This cross frame hangs an aircraft's pod from two wing pins. Datum: the centreline and the pins' height. The pins sit at ±160 mm in 18 mm bushes, between metal doublers bolted with M6 at 44 and 82 below. The deck is 28 above; the pod's sides are at ±250, with a longeron 22 × 6 mm, 70 below. A 408 mm wide tank passes beneath, its top 194 below. Landing-gear cheeks, 12 mm thick, meet the frame at ±95, from pin height to 174 below. Level M6 tie rods cross at ±112, 24 and 160 below; the frame leans 2.5°. A 46 mm hose crosses on the centreline, 19 below. Near pin height, cables cross at 70 left, and two 10 mm petrol hoses and two cables, one for the 60 A starter, at 36 to 82 right. A small header tank hangs at 91 below, from M3 tee nuts at ±75. Each pin pulls about 5.2 kN at 3.8 g, each cheek 3.2 kN in a 2 g landing. Make 40 a year.

Two load paths meet here, pins and gear cheeks, so I keep one unbroken sheet between them: 9 mm plywood, laser-cut with all its holes in one setting.

On wood alone a pin would press with 5,200 / (18 × 9) = 32 MPa, close to crushing. The doublers and their bolts take the pull further down, and I keep the wood under them solid.

The tank's opening is 414 mm wide and ends 186 below the pins, 8 mm clear of the tank. That leaves a beam 214 mm deep. The sides run on down beside the tank to 269 below the pins, for a long bond to the pod.

Each cheek has two mortises, 40 mm long with 0.15 mm of play. The tie-rod holes are 8 mm, since level rods cross a leaning plate. The 46 mm hose has a 50 mm hole, the cables on the left a 30 mm hole, and the petrol hoses and cables on the right a 46 × 36 mm window. There, hoses and cables must be clipped apart and clear of the window's edges. Three further windows save weight low in the beam.

The model, in CadQuery:

```python
"""Wing frame, seen from behind: x to the right, y up from the wing's chord plane, which lies 66 above the pins."""

import math
import cadquery as cq

POD_WALL = {1: 1.6, -1: 2.9}
BOND = 0.1  # glue line between a shell and its frames
SLOT = 0.15  # play of slotted plywood joints
TEE_NUTS = {3: (4, 3.5, 10, 1), 5: (6.5, 4, 17, 1.2), 8: (10, 8, 22, 1.5)}  # by thread: diameter and length of the barrel, and of the flange
WING_Z, INCIDENCE = 932, 2.5
SPAR_Y = 500
MAIN_WEB = 9
LUG_X = 160
LUG_THICK = 12
LUG_PIN_Z = -66
LUG_PACKER = 9
LUG_Y = SPAR_Y + MAIN_WEB / 2 + 2 * LUG_PACKER + LUG_THICK / 2
PIN_BUSH_Y = LUG_Y + LUG_THICK / 2 + 3.5  # 1 clear of the pin's collar: the rear bolts alone place the wing fore and aft
PIN_DOUBLER, DOUBLER_BOLTS = (60, 26, 98, 3), (-44, -82)  # on both faces of the wing frame: width, height over and under the pin, thickness
FIREWALL_Y, NOSE_Y, WAIST_Z, DECK_Z = -238, 2184, 820, 920
BELLY_Z, BELLY_SLOPE = 555, 0.036  # the belly falls toward the nose
POD_PLAN = [(FIREWALL_Y, 226), (100, 240), (450, 251), (800, 260), (1100, 268), (1400, 274), (1650, 270), (1800, 255), (1910, 229),
            (2000, 194), (2077, 151), (2133, 104), (2171, 52), (NOSE_Y, 0)]  # y, half width at the waist
BULKHEAD_Y = 803
LONGERON = (22, 6)
TANK = (204, -22, BULKHEAD_Y - 10, 570, 852)
TANK_STEP = (522, 709)
BED_RISE = 7
INLET = (0, 440)
ELBOW, HOSE_D = (38, 32, 24, 28, 55), 46  # the filler hose and its elbows: outside, bore, bend radius, rise, run
TRUNK = (-70, 884)  # x and z of the harness over the tank
HEADER = ((140, 88, 56), 0, -157)  # feeds the engine for minutes while the pick-up is in air
CHEEK_X = 95
CHEEK = 12
FRAME_TENONS = ((-215, -175), (-140, -100))
TIE_X = 112
TIE_Z = (730, 866)
THICKNESS = 9


def sin(degrees):
    return math.sin(math.radians(degrees))


def cos(degrees):
    return math.cos(math.radians(degrees))


WING = cq.Location((0, 0, WING_Z), (1, 0, 0), INCIDENCE)
BELLY_TILT = math.degrees(math.atan(BELLY_SLOPE))
BED = cq.Location((0, 0, TANK[3] + BED_RISE), (1, 0, 0), -BELLY_TILT) * cq.Location((0, 0, -TANK[3]))  # the tank, its floor and its straps


def upright(y):
    """A plate across the aircraft: its x to the right, its y up."""
    return cq.Location(cq.Plane(origin=(0, y, 0), xDir=(1, 0, 0), normal=(0, -1, 0)))


def spline(points):
    return cq.Edge.makeSpline(points, parameters=list(range(len(points))))


def waterline(side, f):
    """The pod's outline at the share f of the way from its waist to the deck (1) or the belly (-1)."""
    corner = 1 - math.sqrt(1 - f ** (2.5 if side > 0 else 7))
    if side > 0:
        width, nose = 1 - 0.025 * f - 0.17 * corner, 5 * f + 28 * corner
    else:
        width, nose = 1 - 0.06 * f - 0.3 * corner, 15 * f + 400 * (1 - math.sqrt(1 - f * f))
    half = [(w * width, y - nose * (y - FIREWALL_Y) / (NOSE_Y - FIREWALL_Y)) for y, w in POD_PLAN]
    return half + [(-x, y) for x, y in half[-2::-1]]


def level_z(side, f, y):
    return WAIST_Z + f * (DECK_Z - WAIST_Z if side > 0 else BELLY_Z - BELLY_SLOPE * (y - FIREWALL_Y) - WAIST_Z)


def pod_room(side):
    """The room inside the pod above (1) or below (-1) its waist, lofted through waterlines; it runs past waist and firewall."""
    wall = POD_WALL[side] + BOND
    levels = [sin(88.5 * k / 13) for k in range(14)]
    top = levels[-1]
    grid = [[cq.Vector(x, y, level_z(side, f / top, y)) for x, y in waterline(side, f)] for f in levels]
    steps = [0.0]
    for a, b in zip(grid[0], grid[0][1:]):
        steps.append(steps[-1] + (b - a).Length)
    wires = []
    for k, (f, line) in enumerate(zip(levels, grid)):
        below, above, last = grid[max(k - 1, 0)], grid[min(k + 1, len(grid) - 1)], len(line) - 1
        runs = [(line[min(i + 1, last)] - line[max(i - 1, 0)]).normalized() for i in range(len(line))]
        normals = [(run.cross(b - a) * side).normalized() for run, a, b in zip(runs, below, above)]
        sink = wall * (1 if k == len(levels) - 1 else abs(normals[2].z)) if k else 6
        points = []
        for i, (p, n) in enumerate(zip(line, normals)):
            flat = cq.Vector(n.x, n.y, 0)
            p = p - flat * ((wall - sink * abs(n.z)) / flat.Length**2)
            y = FIREWALL_Y - 16 if i in (0, last) else p.y
            points.append(cq.Vector(p.x - 0.04 * (p.y - y) * math.copysign(1, p.x), y, level_z(side, f / top, y) - side * sink))
        wires.append(cq.Wire.assembleEdges([
            cq.Edge.makeSpline(points, parameters=steps),
            cq.Edge.makeLine(points[-1], points[0]),
        ]))
    return cq.Solid.makeLoft(wires)


def pod_section(at, z, shrink=0.0):
    """The outline of a frame that stands across the pod, and the point where it meets the waist."""
    cut = at * cq.Location((0, 0, z))
    waist_y = (WAIST_Z - cut.toTuple()[0][2]) / cos(INCIDENCE)
    sides = []
    for side in (-1, 1):
        half_plane = cq.Face.makePlane(1000, 1000, (0, waist_y + side * 500, 0), (0, 0, 1))
        section = pod_room(side).moved(cut.inverse).intersect(half_plane).Faces()[0]
        edge = max(section.Edges(), key=lambda e: e.positionAt(0.5).x)
        sides.append(sorted((edge.positionAt(k / 16) for k in range(17)), key=lambda p: p.y))
    waist = sides[0][-1]
    lower, upper = (
        [cq.Vector(p.x, p.y + shrink * (waist.y - p.y) / abs(waist.y - run[end].y)) for p in run]
        for run, end in zip(sides, (0, -1))
    )
    halves = [[cq.Vector(k * p.x, p.y) for p in run] for k in (1, -1) for run in (lower, [waist, *upper[1:]])]
    ends = [cq.Edge.makeLine(halves[0][0], halves[2][0]), cq.Edge.makeLine(halves[1][-1], halves[3][-1])]
    return cq.Wire.assembleEdges([*map(spline, halves), *ends]), waist


WING_FRAME = WING * upright(PIN_BUSH_Y + 1.5 + PIN_DOUBLER[3] + 4.5)


def holes(d, *places):
    return cq.Workplane("XY").pushPoints(places).circle(d / 2).extrude(THICKNESS)


def window(x0, x1, y0, y1, r=0):
    body = cq.Workplane("XY").center((x0 + x1) / 2, (y0 + y1) / 2).rect(abs(x1 - x0), abs(y1 - y0)).extrude(THICKNESS)
    return body.edges("|Z").fillet(r) if r else body


def paired(*places):
    """Each (x, y), and its image on the left."""
    return [(k * x, y) for x, y in places for k in (1, -1)]


FILLER_Z = (BED * cq.Location((0, INLET[1] + ELBOW[4], TANK[4] + ELBOW[3]))).toTuple()[0][2]  # the tank's end of the filler hose


def unit_holes(size, x, y):
    return [(x + k * (size[0] / 2 + 5), y) for k in (1, -1)]


level = WING_FRAME.toTuple()[0][2]
outline, waist = pod_section(WING_FRAME, THICKNESS / 2, shrink=0.5)
rise = THICKNESS * math.tan(math.radians(INCIDENCE))
half = (LONGERON[1] + SLOT) / 2 / cos(INCIDENCE)

plate = (
    cq.Workplane(obj=outline).toPending().extrude(THICKNESS)
    .cut(window(-TANK[0] - 3, TANK[0] + 3, -600, TANK_STEP[1] - 5 - level, 15))
    .cut(window(-300, 300, -600, -335))
    .cut(holes(18, *paired((LUG_X, LUG_PIN_Z))))
    .cut(holes(6.6, *paired(*((LUG_X, LUG_PIN_Z + z) for z in DOUBLER_BOLTS))))
    .cut(holes(8, *paired(*((TIE_X, (z - level) / cos(INCIDENCE)) for z in TIE_Z))))
    .cut(holes(30, (TRUNK[0], TRUNK[1] - level)))
    .cut(window(36, 82, 864 - level, 900 - level, 12))
    .cut(holes(HOSE_D + 4, (0, FILLER_Z + 2 - level)))
    .cut(holes(TEE_NUTS[3][0], *unit_holes(*HEADER)))
    .cut(window(-50, 50, -200, -120, 30))
)
for k in (1, -1):
    # notch for the longeron
    plate = plate.cut(window(k * (waist.x - LONGERON[0] - 0.22), k * 400, waist.y - rise - half, waist.y + half))
    for y0, y1 in FRAME_TENONS:
        plate = plate.cut(window(k * CHEEK_X - (CHEEK + SLOT) / 2, k * CHEEK_X + (CHEEK + SLOT) / 2, y0 - SLOT / 2, y1 + SLOT / 2))
    plate = plate.cut(window(k * 138, k * 205, -228, -180, 20))

result = plate.translate((0, 0, -THICKNESS / 2))
```
